- A finger on the left flank of a small drone must reach a small side-push switch inside. This piece passes the push on.
- Datum in mm: x inward from the outer face of the body's side wall, y from the switch's middle, z up from the board's underside.
- Switch plunger: tip at x = 3.3, 1.7 wide, from z = -1.1 to -0.3. It takes 1.6 N and moves 0.25, then stops by itself.
- Side wall: 0.83 thick, with a notch 3.8 wide that is open below z = -0.15.
- Board: 0.8 thick, its edge at x = 2.25.
- Lower shell: comes up to z = -1.9 in the notch. Its side lies at x = 0.9 or deeper, down to z = -2.9.
- Fitted with the craft upside down, before the lower shell goes on. It must stay put, and never fall out later.
- No screw, no glue, no spring.
- 200,000 a year.

With no screw, glue or spring allowed, the button is a plain ABS slider that its neighbours hold, and the switch pushes it back.

The bar is 3.6 mm wide in a 3.8 mm notch and 5.05 mm long. It stands about 2 mm out of the wall and ends 0.2 mm short of the plunger, so the switch is never held half pressed. Full travel is 0.2 + 0.25 = 0.45 mm.

A lug, 0.75 mm thick, rises between the wall and the board's edge. It stops the bar from coming out, and keeps it in place while the craft lies upside down. The gap there is 1.42 mm, so the lug still clears the board at full travel. The lower shell then closes the notch from below.

Outside, a pad 2.2 mm deep comes down to z = -2.9 and gives the finger 4 mm² more to press. Slanted edges lead the shell's notch over the bar. The gate is on top of the lug, where nothing rubs.

The part in CadQuery (millimetres):

```python
"""Power button. A slider whose pad comes down as far as the lower shell's side. Its lug lies between the side wall and the board's edge, and keeps it in place before the lower shell is on.
The brief's datum lies at (-14.05, -13.9, 12.2) here; the axes point the same way."""

import cadquery as cq

WALL, GAP = 1, 0.1
NOSE_JOINT = 24
PAN = ((13.15, -18.3, NOSE_JOINT - GAP), (12.8, -17.9, 20.3), 9.3)
BUTTON_Y, BUTTON_W, BUTTON_OUT, BUTTON_PAD = -13.9, 3.6, 16, 2.2
BUTTON_IN = 10.95
BUTTON_LUG = 0.75
PACK_W = 26.2
BOARD_T = 0.8
BOARD_Z = 12.2
BOARD_TOP = BOARD_Z + BOARD_T
BAY_INNER = PACK_W / 2 + 0.12

z0, z1, lug = PAN[2] + WALL + GAP, BOARD_Z - 0.25, 0.05 - BAY_INNER
y0, y1 = BUTTON_Y - BUTTON_W / 2, BUTTON_Y + BUTTON_W / 2

slider = (
    cq.Workplane("XY", origin=(-BUTTON_OUT, y0, z0))
    .box(BUTTON_OUT - BUTTON_IN, BUTTON_W, z1 - z0, centered=False)
    .edges("|Z").fillet(0.5)
)
pad = (
    cq.Workplane("XY", origin=(-BUTTON_OUT, y0, PAN[2]))
    .box(BUTTON_PAD, BUTTON_W, z0 - PAN[2], centered=False)
    .edges("|Z").fillet(0.5)
    .faces("<Z").edges().fillet(0.3)
)
stop = (
    cq.Workplane("XZ", origin=(0, y1, 0))
    .polyline([(lug, z1), (lug, BOARD_TOP - 0.2), (lug + 0.2, BOARD_TOP), (lug + BUTTON_LUG, BOARD_TOP), (lug + BUTTON_LUG, z1)])
    .close()
    .extrude(BUTTON_W)
)
# slides under the board
tongue = (
    cq.Workplane("XY", origin=(-BUTTON_IN - 0.8, y0 + 0.5, z1))
    .box(0.7, BUTTON_W - 1, BOARD_Z - GAP - z1, centered=False)
    .edges("|Z").fillet(0.2)
)
button = slider.union(pad).union(stop).union(tongue)

for edge, way in ((y0, 1), (y1, -1)):  # lead-ins for the lower shell's notch
    lead_in = (
        cq.Workplane("YZ", origin=(BUTTON_PAD - BUTTON_OUT + 0.1, 0, 0))
        .polyline([(edge - way * 0.1, z0 + 0.4), (edge + way * 0.4, z0 - 0.1), (edge - way * 0.1, z0 - 0.1)])
        .close()
        .extrude(BUTTON_OUT - BUTTON_PAD - 0.1)
    )
    button = button.cut(lead_in)

result = button
```
